Diesel spilled at the filler collects inside a welded ring on the robot's deck and has to run off to the ground. Design the outlet between the deck and the drain hose.

The deck is 3 mm mild steel with its top face as datum. The outlet stands in a round hole inside the ring, 60 mm from the filler's centre, and you may set that hole's diameter. Fuel must not stand round it, and the joint to the deck must be fuel-tight. The hose has a bore of 20 mm, hangs straight down and is held by a clip; give it at least 30 mm of grip. Below the deck the space is free for 100 mm. The only load is the hose's weight. Twenty a year.

A plain piece of steel tube does the job. S235 welds to the mild steel deck, and that weld is also the seal. It runs all round the tube on the deck's underside, because a bead on top would dam the fuel. The outside diameter is 20 mm to suit the hose, and the 2 mm wall leaves a 16 mm bore. The deck's hole is drawn at 20 mm too, which leaves the tube no play: it must be cut to 20.5 mm.

It is sawn 50 mm long. With its upper end flush with the deck's top, no rim holds back a pool, and 47 mm stands out below. That gives the hose its 30 mm of grip and keeps the clip 17 mm away from the deck and clear of its weld. I leave out a bead for the hose: the hose hangs without pressure, and the clip holds its weight.

CAD program (CadQuery, mm):

```python
"""Spill drain. z = 0 is its lower end, and the deck's top lies at z = 50."""

import cadquery as cq

SPILL_DRAIN = (20, 2)
SPILL_DRAIN_L = 50


def standard_sleeve(bore, d, length):
    return cq.Workplane("XY").circle(d / 2).circle(bore / 2).extrude(length)


def make_spill_drain():
    d, wall = SPILL_DRAIN
    return standard_sleeve(d - 2 * wall, d, SPILL_DRAIN_L)


result = make_spill_drain()
```
